Steel specimens of up to 3 kg lie on this table, and 10 N of test force presses on them. It slides ±12.5 mm along x on a saddle. Origin: table centre, in the plane of its rail seats.

- Two rails, 95 x 9 x 8 mm, hang below with their backs at y = ±26. M2.5 screws at x = -36, 0, 36 and y = ±29.3 reach 3.5 mm up.
- The saddle's own rails and walls rise to z = 0 beyond y = ±35. Its floor is at -8.5.
- A saddle lug, 9 wide, fills x = -37.5 to -31.5 at mid travel, up to z = -0.5. It must stop the table at -12.5.
- From the lug a spring, 6 mm thick and 64 long, pushes the table toward +x, at z = -4.
- Micrometer bracket on the face x = -50: M2.5 screws at y = ±9, z = -3, 5 mm deep.
- Specimen clamps: M5, 60 mm square.

Surface at z = 27 at most. 400 yearly.

Steel specimens are slid about on this surface and would score aluminium, so the table is C45. It is milled from a block and tumbled, then its top is ground flat. Blackening hardly changes its size.

The plate is 100 x 100 mm and 7 mm thick, far below the 27 mm limit, which leaves more height for specimens. The rail threads are drilled 5 mm deep and don't break through the top. The clamps' M5 holes lie over the rails. With thread right through the plate, a screw that enters more than 7 mm would push a rail off its seat. So only the top 5 mm are threaded, the hole goes on at 4.2 mm, and the thread's end stops the screw.

Below, a tongue 52 mm wide and 7.5 deep sets the rails' backs at y = ±26 and clears the saddle's floor by 1 mm. Beyond y = ±35 the underside is cut back by 0.5 mm, because the saddle rises to the seats' plane there.

A channel in the tongue does the rest. It is 13.6 mm wide round the lug and steps in at x = -19, which meets the lug after 12.5 mm. From there it is 7 mm wide, so the long spring can't buckle. At the spring's seat it widens to 12 mm, so that the cutter's round corners leave a flat end.

The part in build123d (millimetres):

```python
"""Stage top."""

from build123d import *

X, Y, Z = Vector(1, 0, 0), Vector(0, 1, 0), Vector(0, 0, 1)
CUT, HERE, FLIP = Mode.SUBTRACT, Location(), Rot(180, 0, 0)
PITCH = {2: 0.4, 2.5: 0.45, 3: 0.5, 4: 0.7, 5: 0.8, 6: 1, 8: 1.25, 10: 1.5, 12: 1.75}


def span(size, middle=0):
    return middle - size / 2, middle + size / 2


def grid(xs, ys, z=0):
    return [Vector(x, y, z) for x in xs for y in ys]


def at(origin, z_dir=Z, x_dir=None):
    """The place of a piece whose own z points along z_dir."""
    return Location(Plane(origin=origin, x_dir=x_dir, z_dir=z_dir))


def on(place, points, z=0):
    """Points of a pattern, raised by z, as they lie when the pattern stands at place."""
    place = place if isinstance(place, Location) else Pos(place)
    return [(place * Pos(Vector(p) + Z * z)).position for p in points]


STAGE, STAGE_TRAVEL = 100, 12.5
MIDDLE_Z = 283
TABLE_Z = 297
STAGE_TOP_Z = 304
CLAMP_HOLES = grid((-30, 30), (-30, 30))
WAY_AT = 35
WAY_W = 9
WAY_H = 8
WAY_GAP = 0.5
WAY_SCREWS = grid((-36, 0, 36), [5.7], 0.5)
TABLE_EDGE = 0.6
LUG_X = (STAGE_TRAVEL - STAGE / 2, -31.5)
STAGE_SPRING_L = 64
CHANNEL_WS, CHANNEL_R = (13.6, 7, 12), 2.2  # at the lug, along the spring, at its seat
MIC_DROP = 9.5
MIC_STEP = 15
MICS = Y_MIC, X_MIC = at((0, -STAGE / 2, MIDDLE_Z - MIC_DROP), -Y, X), at((-STAGE / 2, 0, TABLE_Z - MIC_DROP), -X, -Y)
MIC_SCREWS = grid((-9, 9), [6.5], MIC_STEP)
Y_WAYS = [Pos(0, 0, MIDDLE_Z - WAY_H / 2) * Rot(0, 0, a) * Pos(0, WAY_AT) for a in (90, 270)]
X_WAYS = [Pos(0, 0, TABLE_Z - WAY_H / 2) * Rot(0, 0, a) * Pos(0, WAY_AT) for a in (0, 180)]
RAILS = [Y_WAYS[0], *[w * FLIP for w in Y_WAYS], X_WAYS[1], *[w * FLIP for w in X_WAYS]]  # the last two hang under this table; the others belong to the saddle and to what carries it


def outline(corners, plane=Plane.XY):
    """A sketch through corners (u, v) or (u, v, radius); a negative radius is a chamfer."""
    with BuildSketch(plane) as sketch:
        Polygon(*[c[:2] for c in corners], align=None)
        for u, v, radius in [c for c in corners if len(c) > 2]:
            corner = sketch.vertices().sort_by_distance((u, v, 0))[0]
            fillet(corner, radius) if radius > 0 else chamfer(corner, -radius)
    return sketch.sketch


def slab(xs, ys, zs, radius=0, place=Location(), mode=Mode.ADD):
    """A block or pocket between the given limits, with its upright corners rounded."""
    corners = [(xs[i], ys[j], radius)[:3 if radius else 2] for i, j in ((0, 0), (1, 0), (1, 1), (0, 1))]
    plane = Plane(place).offset(zs[0])
    extrude(outline(corners, plane), zs[1] - zs[0], dir=plane.z_dir, mode=mode)


def pins(places, along, d, length, mode=Mode.ADD):
    with Locations(*[at(p, along) for p in places]):
        Cylinder(d / 2, length, align=(Align.CENTER, Align.CENTER, Align.MIN), mode=mode)


def holes(places, along, d, depth):
    pins(places, along, d, depth, CUT)


def tapped(places, along, d, depth, pitch=None):
    """Blind threads, drilled a pitch and a half deeper."""
    pitch = pitch or PITCH[d]
    holes(places, along, d, depth)
    holes(places, along, d - pitch, depth + 1.5 * pitch)


def up(points, z):
    return [Vector(p) + Z * z for p in points]


def way(place, direction=Z):
    return (place * Pos(direction)).position - place.position


def stage_tongue(turn):
    """The tongue between the inner rails, with the spring's channel: its step stops the lug, and its crossed end gives the spring a flat seat."""
    (mouth, guide, cross), stop, seat = [w / 2 for w in CHANNEL_WS], LUG_X[1] + STAGE_TRAVEL, LUG_X[1] + STAGE_SPRING_L
    side = [(-STAGE / 2, mouth), (stop, mouth, CHANNEL_R), (stop, guide), (seat - 2 * guide, guide), (seat - 2 * guide, cross, CHANNEL_R), (seat, cross, CHANNEL_R)]
    slab(span(STAGE), span(2 * (WAY_AT - WAY_W)), (WAY_GAP - WAY_H, 0), place=turn)
    for s in (-1, 1):
        slab(span(STAGE), (s * WAY_AT, s * STAGE / 2), (0, WAY_GAP), place=turn, mode=CUT)
    extrude(outline([(x, s * y, *r) for s in (1, -1) for x, y, *r in side[::s]], Plane(turn)), WAY_H, dir=-Z, mode=CUT)


def rail_holes(rails, z):
    return [Vector(p.X, p.Y, z) for rail in rails for p in on(rail, WAY_SCREWS)]


def bracket_holes(mic, plate_z):
    return up(on(mic, [(p.X, p.Y, 0) for p in MIC_SCREWS]), -plate_z), -way(mic), 2.5


web = STAGE_TOP_Z - TABLE_Z
with BuildPart() as top:
    slab(span(STAGE), span(STAGE), (0, web))
    chamfer(top.edges().group_by(Axis.Z)[-1], TABLE_EDGE)
    stage_tongue(HERE)
    tapped(rail_holes(RAILS[4:], 0), Z, 2.5, 4.3)
    holes(CLAMP_HOLES, Z, 4.2, web)
    holes(up(CLAMP_HOLES, web), -Z, 5, 5)  # M5 for specimen clamps; the thread's end keeps their screws off the rails
    tapped(*bracket_holes(X_MIC, TABLE_Z), 6)

result = top.part
```
